A small upright motor sits in a plastic tower, and this part shuts the top, holds the motor down and anchors its lead. Measure x from the motor's axis and depth from the tower's top. The recess runs from x -14.7 to 13.15, 22.7 mm wide, with a ledge 1.05 deep; the bore below it runs from x -14.4 to 12.55, 20.6 mm wide. Windows in both side walls lie at x -9.5 to -6.3 and 4.0 to 8.0, 7.95 to 9.05 deep; from the ledge down to the windows the bore's walls are cut back there to 10.7 from the centreline, and the motor's flats stand at 9.15.

The motor's rear face is 4.8 deep, with a 6.15 x 2 mm boss. A 6 mm foam pad on the boss must be squeezed from 1.5 to 1.0 mm. Soldered parts rise 2.9 mm from that face, clear of the boss and of the rear middle. A 5.6 x 1.4 mm ribbon enters by a 6.4 mm rear notch and may be pulled with 20 N. The 35 g motor must stay put in a 1 m drop. Yearly need: 50,000.

The cap has three jobs, and moulding in ABS puts them in one piece, with a slide on each side for the barbs.

A 6.2 mm socket centres the boss. Its floor leaves 1.0 mm for the pad, and its rim stands 0.4 mm off the motor, to end a drop on the rim and not on the foam. Under a flat cap it would fail in this: the motor's two soldered tags, 2.9 mm high, would have only 0.35 mm and strike the cap 0.05 mm before the rim lands. So the underside has a pocket over each tag, 2.6 x 1.0 mm and 0.3 mm deep, at x 8.7, y 5.0 and at x -8.7, y -5.0, with the long side pointing to the motor's axis. The tags have 0.65 mm there, 0.25 mm more than the rim, and the plate above them is still 0.75 mm thick.

The ribbon weaves under a lip, over a 2 mm bar and down again. The gaps are 1.2 mm for a 1.4 mm ribbon, so it is pinched as well as bent, and the solder joints see only a small part of the pull. A window above the bar lets the mould reach it.

Four hooks, 1.1 mm thick and free for 6.4 mm, bend 0.35 mm at the catch, a strain of 1.4%. The motor's flats are only 0.45 mm behind them, so each hook's back is bevelled toward the tip.

CAD program (CadQuery, mm):

```python
"""Tower cap, as it sits in the product: x runs to the rear, with the motor's axis at x 60.1, and z runs up, with the tower's top at z 43.8."""

import math
import cadquery as cq

GRID = 8
FINE_DRAFT = 0.55
DRAFT = 1
SIDES = (-1, 1)
LEAD_IN = 0.3
MOTOR_X = 60.1
LUG_T = 7.8
LOWER_LUG_Z = 4
UPPER_LUG_Z = LOWER_LUG_Z + 4 * GRID
TOP_Z = UPPER_LUG_Z + LUG_T
BORE = ((45.7, 5.4), (50.6, 10.3), (70.9, 10.3), (72.65, 7.9))  # at the cap's ledge
SEAT_Z = 8.5
NOTCH_X, NOTCH_HALF_W = 71.6, 3.2
CAP_HOOKS, CAP_CATCH_Z = ((50.7, 53.7), (64.2, 68)), 35.85
HOOK_T = 1.1  # at the root
BARB, BARB_LAND, BARB_RAMP, BARB_INSET = 0.35, 0.15, 0.95, 0.1  # the ramps lie at 23 degrees
HOOK_ROOT_R = 0.4
CAP_WAY_Y = 10.75
CAP_HOOK_Z = CAP_CATCH_Z - BARB_LAND - BARB_RAMP
CAP = ((45.5, 5.6), (50.9, 11.25), (70.5, 11.25), (73.15, 7.8))
REAR_X = CAP[-1][0] + 1  # clear of the cap
CAP_FLANGE = 0.95
CAP_T = 1.55
RELIEF_H = 0.5
FLANGE_Z, CAP_Z = TOP_Z - CAP_FLANGE, TOP_Z - CAP_T
LEDGE_Z = FLANGE_Z - 0.1  # the cap clicks in on this ledge; the motor's pad then lifts it on to its barbs
SPIGOT_PLAY = 0.05
RELIEF_X = 59.4
RELIEF_FRONT = ((47.2, 0), (50.9, 8.2), (57, 9.8))
RELIEF_REAR = ((70.1, 9.8), (71.8, 4.2), (70.7, 3.6), (70.7, 0))
EYE_R0, EYE_R1 = 3.9, 4.8
SPOKE_ANGLES, SPOKE_W, SPOKE_ROOT_W, SPOKE_ROOT_R = (46, 137), 1.1, (3.4, 1.8), 8
WINDOW_X, WINDOW_HALF_W = (65.2, 69.6), 3
WINDOW_MIDDLE_X = sum(WINDOW_X) / 2
BAR_D, BAR_Z, BAR_CHEEK = 2, 41, 0.9
JAW_T, JAW_ROUND, HEEL_X, JAW_X = (1.5, 1.1), 0.3, 71.5, 71.9  # the front lip merges with the socket
BOSS_SOCKET_D, BOSS_SOCKET_R, BOSS_SOCKET_GAP = 6.2, 4.1, 0.4  # centres the motor's rear boss; the gap takes up the can's tolerance
CAN_L = 30.5
REAR_BOSS_H = 2
MOTOR_REAR_Z = SEAT_Z + CAN_L
FOAM_ROOM = 1
TAG_R, TAG_ANGLE = 10, 30  # the motor's two tags, about its axis
TAG_POCKET, TAG_POCKET_H = (2.6, 1), 0.3  # gives the tags 0.65, so that the socket's rim lands first


def lean(length, angle=DRAFT):
    """What a drafted face gives way over that length."""
    return length * math.tan(math.radians(angle))


def mirrored(half):
    """An outline from the corners of its +y half, which are listed from the nose to the rear."""
    return [(x, -y) for x, y in half if y] + list(half[::-1])


def span(x, y, z):
    """A block from x[0] to x[1], from y[0] to y[1] and from z[0] to z[1]."""
    return cq.Workplane("XY", origin=(x[0], y[0], z[0])).box(x[1] - x[0], y[1] - y[0], z[1] - z[0], centered=False)


def snap_hooks(hooks, wall_y, face_y, root_z, catch_z, tip_z):
    """Hooks inside both side walls, rounded at the root; each barb has a square catch and a ramp from its tip."""
    draft = lean(root_z - tip_z, FINE_DRAFT)
    tip_y = face_y - draft
    back_y, inside_y = face_y - HOOK_T, face_y - HOOK_T / 2
    round_y, round_z = back_y - HOOK_ROOT_R, root_z - HOOK_ROOT_R
    part = cq.Workplane("XY")
    for x0, x1 in hooks:
        hook = (
            cq.Workplane("XY", origin=((x0 + x1) / 2, inside_y, tip_z))
            .rect(x1 - x0 - 2 * draft, HOOK_T - 2 * draft)
            .workplane(offset=root_z - tip_z)
            .rect(x1 - x0, HOOK_T)
            .loft()
        )
        width = x1 - x0 - 2 * BARB_INSET
        side = cq.Workplane("YZ", origin=(x0 + BARB_INSET, 0, 0))
        barb = side.polyline(
            [(inside_y, catch_z), (wall_y + BARB, catch_z), (wall_y + BARB, catch_z - BARB_LAND), (tip_y, tip_z), (inside_y, tip_z)]
        ).close().extrude(width)
        root = side.moveTo(round_y, round_z).rect(inside_y - round_y, HOOK_ROOT_R, centered=False).extrude(width)
        root = root.cut(side.moveTo(round_y, round_z).circle(HOOK_ROOT_R + lean(HOOK_ROOT_R)).extrude(width))
        part = part.add(hook.union(barb).union(root))
    part = part.combine()
    return part.mirror("XZ", union=True)


CAP_WALL_Y = CAP_WAY_Y - lean(LEDGE_Z - CAP_CATCH_Z, FINE_DRAFT)


def cap_relief():
    """The sunk fields of the cap, between its border, its ring and its four spokes."""
    nose, shoulder, side_start = (cq.Vector(*p) for p in RELIEF_FRONT)
    rear = [cq.Vector(*p) for p in RELIEF_REAR]
    outline = cq.Wire.assembleEdges(
        [
            cq.Edge.makeTangentArc(nose, cq.Vector(0, 1), shoulder),
            cq.Edge.makeTangentArc(side_start, cq.Vector(-1, 0), shoulder),
            *cq.Wire.makePolygon([side_start, *rear, nose]).Edges(),
        ]
    )
    relief = cq.Workplane("XY").newObject([outline]).toPending().extrude(-RELIEF_H).mirror("XZ", union=True)

    wide, narrow = (w / 2 for w in SPOKE_ROOT_W)
    spoke = [(EYE_R0, wide), (SPOKE_ROOT_R, narrow), (SPOKE_ROOT_R, SPOKE_W / 2), (2 * GRID, SPOKE_W / 2)]
    bar = cq.Workplane("XY").polyline(mirrored(spoke)).close().extrude(-RELIEF_H)
    for angle in SPOKE_ANGLES:
        for side in SIDES:
            relief = relief.cut(bar.rotate((0, 0, 0), (0, 0, 1), side * angle).translate((RELIEF_X, 0, 0)))
    eye = cq.Workplane("XY", origin=(RELIEF_X, 0, 0))
    return relief.cut(eye.circle(EYE_R1).extrude(-RELIEF_H)).union(eye.circle(EYE_R0).extrude(-RELIEF_H))


def lead_anchor():
    """The two lips and the bar beneath the cap's window. They bend the lead through 330 degrees, so that the cap alone holds it."""
    half_w = (-WINDOW_HALF_W, WINDOW_HALF_W)
    front_lip = span((WINDOW_X[0] - JAW_T[0], WINDOW_X[0]), half_w, (BAR_Z, CAP_Z)).edges("|Y and <Z").fillet(JAW_ROUND)
    rear_lip = span((WINDOW_X[1], WINDOW_X[1] + JAW_T[1]), half_w, (BAR_Z, CAP_Z)).edges("|Y and <Z").fillet(JAW_ROUND)
    x0, x1 = WINDOW_MIDDLE_X - BAR_D / 2, WINDOW_MIDDLE_X + BAR_D / 2
    bar = (
        cq.Workplane("XZ")
        .moveTo(x0, BAR_Z - BAR_D / 2)
        .lineTo(x1, BAR_Z - BAR_D / 2)
        .lineTo(x1, BAR_Z)
        .threePointArc((WINDOW_MIDDLE_X, BAR_Z + BAR_D / 2), (x0, BAR_Z))
        .close()
        .extrude(WINDOW_HALF_W, both=True)
    )
    cheeks = (
        cq.Workplane("XY", origin=(WINDOW_MIDDLE_X, 0, CAP_Z))
        .pushPoints([(0, side * (WINDOW_HALF_W + BAR_CHEEK / 2)) for side in SIDES])
        .rect(BAR_D, BAR_CHEEK)
        .extrude(BAR_Z - BAR_D / 2 - CAP_Z)
    )
    return bar.union(cheeks).union(front_lip).union(rear_lip)


def make_tower_cap():
    face_y = CAP_WAY_Y - SPIGOT_PLAY
    cap = cq.Workplane("XY", origin=(0, 0, FLANGE_Z)).polyline(mirrored(CAP)).close().extrude(CAP_FLANGE)
    # spigot in the bore, with a foot for each hook
    spigot = (
        cq.Workplane("XY", origin=(0, 0, CAP_Z))
        .polyline(mirrored(BORE))
        .close()
        .offset2D(-SPIGOT_PLAY, "intersection")
        .extrude(FLANGE_Z - CAP_Z)
    )
    for x in CAP_HOOKS:
        spigot = spigot.union(span(x, (-face_y, face_y), (CAP_Z, FLANGE_Z)))
    cap = cap.union(spigot).cut(cap_relief().translate((0, 0, TOP_Z)))

    # the lead comes in by the notch and is seen again in the window
    notch = (
        cq.Workplane("XZ")
        .polyline([(HEEL_X, CAP_Z), (REAR_X, CAP_Z), (REAR_X, TOP_Z), (NOTCH_X, TOP_Z), (JAW_X, FLANGE_Z)])
        .close()
        .extrude(NOTCH_HALF_W, both=True)
    )
    window = span(WINDOW_X, (-WINDOW_HALF_W, WINDOW_HALF_W), (CAP_Z, TOP_Z))
    cap = cap.cut(notch).cut(window).union(lead_anchor())

    # socket for the motor's rear boss and its pad; its rim stops the motor in a fall
    rim_z = MOTOR_REAR_Z + BOSS_SOCKET_GAP
    socket_h = CAP_Z - rim_z
    bore_r, bore_h = BOSS_SOCKET_D / 2, REAR_BOSS_H + FOAM_ROOM - BOSS_SOCKET_GAP
    socket = (
        cq.Workplane("XZ", origin=(MOTOR_X, 0, rim_z))
        .polyline(
            [
                (bore_r + LEAD_IN, 0),
                (BOSS_SOCKET_R, 0),
                (BOSS_SOCKET_R + lean(socket_h), socket_h),
                (0, socket_h),
                (0, bore_h),
                (bore_r, bore_h),
                (bore_r, LEAD_IN),
            ]
        )
        .close()
        .revolve(360, (0, 0), (0, 1))
    )
    tag_pockets = (  # a pocket over each tag
        cq.Workplane("XY", origin=(MOTOR_X, 0, CAP_Z))
        .polarArray(TAG_R, TAG_ANGLE, 360, 2)
        .rect(*TAG_POCKET)
        .extrude(TAG_POCKET_H)
    )
    cap = cap.union(socket).cut(tag_pockets)
    cap = cap.union(snap_hooks(CAP_HOOKS, CAP_WALL_Y, face_y, CAP_Z, CAP_CATCH_Z, CAP_HOOK_Z))
    # the back of each hook has a lead-in for the motor's edge
    hook_lead_in = (
        cq.Workplane("YZ")
        .polyline(both_sides([(face_y - HOOK_T + LEAD_IN, CAP_HOOK_Z), (face_y - HOOK_T, CAP_CATCH_Z)]))
        .close()
        .extrude(REAR_X)
    )
    return cap.cut(hook_lead_in)


def both_sides(half):
    """An outline from the corners of its right half, which are listed upward."""
    return list(half) + [(-y, z) for y, z in half[::-1]]


result = make_tower_cap()
```
